On the side of a hand-held gimbal there's a control that the thumb turns for zoom or focus and presses to select. You're designing the wheel itself.

Distances are outward from the handle's side. A rotary encoder pokes through: its bush is 7 mm in diameter and ends at 3 mm, with a nut 10 mm across flats and 2 mm high. Its 6 mm shaft has a flat 1.5 mm from the axis, runs from 3.6 to 8.4 mm at rest, and moves in 0.5 mm when pressed. An aluminium trim ring, 31 mm outside, 25.1 mm bore and 2 mm high, sits on the wheel's outer end.

There's room for 34 mm in diameter and 12 mm outward. Dry hands, dry weather. Yearly need: 50,000.

The wheel is a PC-ABS moulding shaped like a shallow cup, so that the encoder's nut and bush disappear inside it.

It is 31 mm across, to match the trim ring, and 8.5 mm high. At rest its skirt stands 1 mm off the handle and its hub 0.7 mm off the bush. A 0.5 mm press therefore reaches the switch before anything touches. A D-shaped blind hole takes the shaft's 4.8 mm flat and leaves 1.1 mm of plastic over its end. The hole is 0.1 mm wider than the shaft, so a little glue holds the wheel on; none may reach the bush.

The outer end steps down to a 25 mm spigot that centres the trim ring, which is glued on too. The face inside it has shallow rings that the thumb can feel.

Thirty flutes, 0.5 mm deep, give grip round the rim. They run along the axis and widen slightly toward the outer end, so they come out of the mould without slides.

The model, in CadQuery:

```python
"""Side wheel. z points outward; z = 0 is 0.5 mm off the handle's side at rest, and level with it when the wheel is pressed."""

from math import cos, radians, sin, tan
import cadquery as cq

WHEEL_D = 31
WHEEL_T = 8.5


def d_shaft(d, length):
    """A round shaft with a flat on its -x side."""
    flat, half = -d / 4, d / 2 * sin(radians(60))
    return (
        cq.Workplane("XY")
        .moveTo(flat, -half)
        .threePointArc((d / 2, 0), (flat, half))
        .close()
        .extrude(length)
    )


r, top = WHEEL_D / 2, 0.5 + WHEEL_T

profile = [
    (0, top), (3.6, top), (3.8, top - 1), (5, top - 1), (5.2, top - 0.4), (8, top - 0.4), (8.2, top - 1), (9, top - 1), (r - 3, top - 0.2), (r - 3, top - 2),
    (r - 0.15, top - 2), (r, 0.5), (r - 2, 0.5), (r - 2.2, top - 3.8), (r - 4.5, top - 3.8), (r - 5, top - 2.8), (4.8, top - 2.8), (4.7, 3.2), (0, 3.2),
]
wheel = (
    cq.Workplane("XZ")
    .polyline(profile)
    .close()
    .revolve(360, (0, 0, 0), (0, 1, 0))
    .edges(">Z")
    .fillet(0.6)
)

# Tapered grip notches around the rim
notch = cq.Solid.makeCone(0.9, 0.9 + top * tan(radians(1.3)), top)
for k in range(30):
    angle = radians(12 * k + 6)
    wheel = wheel.cut(
        cq.Workplane(obj=notch).translate(((r + 0.4) * cos(angle), (r + 0.4) * sin(angle), 0))
    )

wheel = wheel.cut(d_shaft(6.1, 4.9).translate((0, 0, 3)))

result = wheel
```
